Rain must not run in under the front edge of a drone's battery hatch. The hatch arches over a fixed land on the nose, and the space between them needs a seal.

- Seen along the aircraft, both faces follow (x/a)^2.67 + (z/b)^2.67 = 1, with z up from a line 0.25 mm below the hatch's lower edge.
- Land: a = 95.4, b = 99.2 mm. Hatch, closed: a = 96.8, b = 100.6 mm. Both are taken at the middle of the land. Toward the tail both faces widen alike, by 0.17 mm a side for each mm of length; the crown stays almost level.
- The land is 7 mm long, front to back.
- The lowest 10 mm on each side may stay open.
- The hatch comes straight down and is held by two hand latches, so the seal must yield easily and spring back, some thousands of times.
- It stays on the nose when the hatch is off.
- One for each aircraft, 80 a year.

The gap is 1.4 mm at the crown and the sides and 1.5 mm at the shoulders, and a thin arched hatch won't hold that exactly, so the seal has to be soft and clearly thicker than the gap. Closed-cell foam yields to hand force and takes up no water.

A straight strip would have to be bent round the shoulders, where it could wrinkle or lift. This seal is cut by laser as a finished arch from 4 mm sheet, so the sheet's thickness becomes its width along the aircraft, and it fits on the 7 mm land with room to spare.

The arch is 2.3 mm thick from inner to outer edge, and 2.5 mm at the shoulders. As cut, its outer edge stands 0.75 mm into the hatch's place, and its inner edge is 0.15 mm smaller than the middle of the land, so it sits snugly while the contact adhesive takes hold. On the land it opens by that 0.15 mm, so the squeeze is 2.3 - 1.4 = 0.9 mm, or 39% of the foam. The land tapers by 0.7 mm a side over the seal's 4 mm, so at the sides the arch first rests on its tail edge, and its nose edge stands 0.7 mm off until it is pressed down onto the adhesive; soft foam easily takes the twist of 10°. The two ends stop about 8.6 mm above the hatch's lower edge, within the 10 mm that may stay open.

CAD program (CadQuery, mm):

```python
"""Front seal, drawn flat as it is cut: y is the brief's z, and z runs along the aircraft, toward the nose."""

import math
import cadquery as cq

CANOPY = [(-240, 78, 90, 3), (-180, 85, 96, 3), (-150, 91, 100, 2.9), (-100, 100, 102, 2.6), (-50, 107, 100, 2.3), (0, 108, 95, 2.15),
          (50, 107, 89, 2.2), (100, 100, 79, 2.4), (150, 91, 66, 2.9), (180, 85, 58, 3.2), (240, 78, 50, 3.2)]
HULL = [(0, 108, 85, 3.2), (50, 107, 85, 3.4), (100, 100, 84, 4), (150, 91, 82, 5), (180, 85, 77, 4.6), (240, 78, 66, 4)]  # alike fore and aft
SHELL_TIP = 35
SHELL_WALL = 1.3
SEAM_Y = 115
LAP = 7
LAP_GAP = {1: 1.4, -1: 0.6}  # under the hatch, under the belly
SEAL_W, SEAL_SQUEEZE, SEAL_BED, SEAL_FROM = 4, 0.75, 0.15, 8
sin, cos = (lambda a, f=f: f(math.radians(a)) for f in (math.sin, math.cos))


def half_outline(y, half, high, power, count=400):
    """Points across the shell at y, from one rim over the crown to the other."""
    turns = [k * 180 / count for k in range(count + 1)]
    return [cq.Vector(half * math.copysign(abs(cos(t)) ** (2 / power), cos(t)), y, high * abs(sin(t)) ** (2 / power) if 0 < t < 180 else 0) for t in turns]


def evenly(fine, count):
    run = [0]
    for a, b in zip(fine, fine[1:]):
        run.append(run[-1] + (b - a).Length)
    points = [fine[0]]
    for k in range(1, count):
        s = run[-1] * k / count
        i = sum(r <= s for r in run) - 1
        points.append(fine[i] + (fine[i + 1] - fine[i]) * ((s - run[i]) / (run[i + 1] - run[i])))
    return [*points, fine[-1]]


def smooth(rows, count=44):
    """Rows at even steps, on curves that pass through the given ones and never overshoot them."""
    steps = [math.hypot(b[0] - a[0], max(abs(b[1] - a[1]), abs(b[2] - a[2]))) for a, b in zip(rows, rows[1:])]
    rates = [[(v - u) / h for u, v in zip(a, b)] for a, b, h in zip(rows, rows[1:], steps)]
    slopes = [rates[0], *([2 * p * q / (p + q) if p * q > 0 else 0 for p, q in zip(a, b)] for a, b in zip(rates, rates[1:])), rates[-1]]
    out = []
    for i in range(count):
        s, k = i * sum(steps) / (count - 1), 0
        while k < len(steps) - 1 and s > steps[k]:
            s, k = s - steps[k], k + 1
        t, h = s / steps[k], steps[k]
        out.append([(1 + 2 * t) * (1 - t) ** 2 * a + t * (1 - t) ** 2 * h * p + t * t * (3 - 2 * t) * b + t * t * (t - 1) * h * q
                    for a, b, p, q in zip(rows[k], rows[k + 1], slopes[k], slopes[k + 1])])
    return out


def shell_rows(side, inset):
    rows = CANOPY if side > 0 else [(-y, *rest) for y, *rest in HULL[:0:-1]] + HULL
    rows = [(y, half - inset, high - inset, power) for y, half, high, power in rows]

    def dome(row, way):
        y, half, high, power = row
        return [(y + way * (SHELL_TIP - (SHELL_TIP - inset) * math.sqrt(1 - f * f)), half * f, high * f, power)
                for f in (0.12, 0.2, 0.3, 0.4, 0.5, 0.6, 0.7, 0.8, 0.87, 0.93, 0.97, 0.99, 1)]

    return smooth(dome(rows[0], 1) + rows[1:-1] + dome(rows[-1], -1)[::-1])


def shell_row(side, inset, y):
    rows = shell_rows(side, inset)
    k = sum(r[0] <= y for r in rows)
    return [a + (b - a) * (y - rows[k - 1][0]) / (rows[k][0] - rows[k - 1][0]) for a, b in zip(rows[k - 1], rows[k])]


end = -1

y = end * (SEAM_Y - LAP / 2)


def arch(inset):
    return [(p.x, p.z) for p in evenly([p for p in half_outline(*shell_row(1, inset, y)) if p.z > SEAL_FROM], 20)]


outer, inner = arch(SHELL_WALL - SEAL_SQUEEZE), arch(SHELL_WALL + LAP_GAP[1] + SEAL_BED)
inner.reverse()

seal = cq.Workplane("XY").moveTo(*outer[0])
for k in range(1, len(outer) - 1, 2):
    seal = seal.threePointArc(outer[k], outer[k + 1])
seal = seal.lineTo(*inner[0])
for k in range(1, len(inner) - 1, 2):
    seal = seal.threePointArc(inner[k], inner[k + 1])
seal = seal.close().extrude(SEAL_W)

result = seal
```
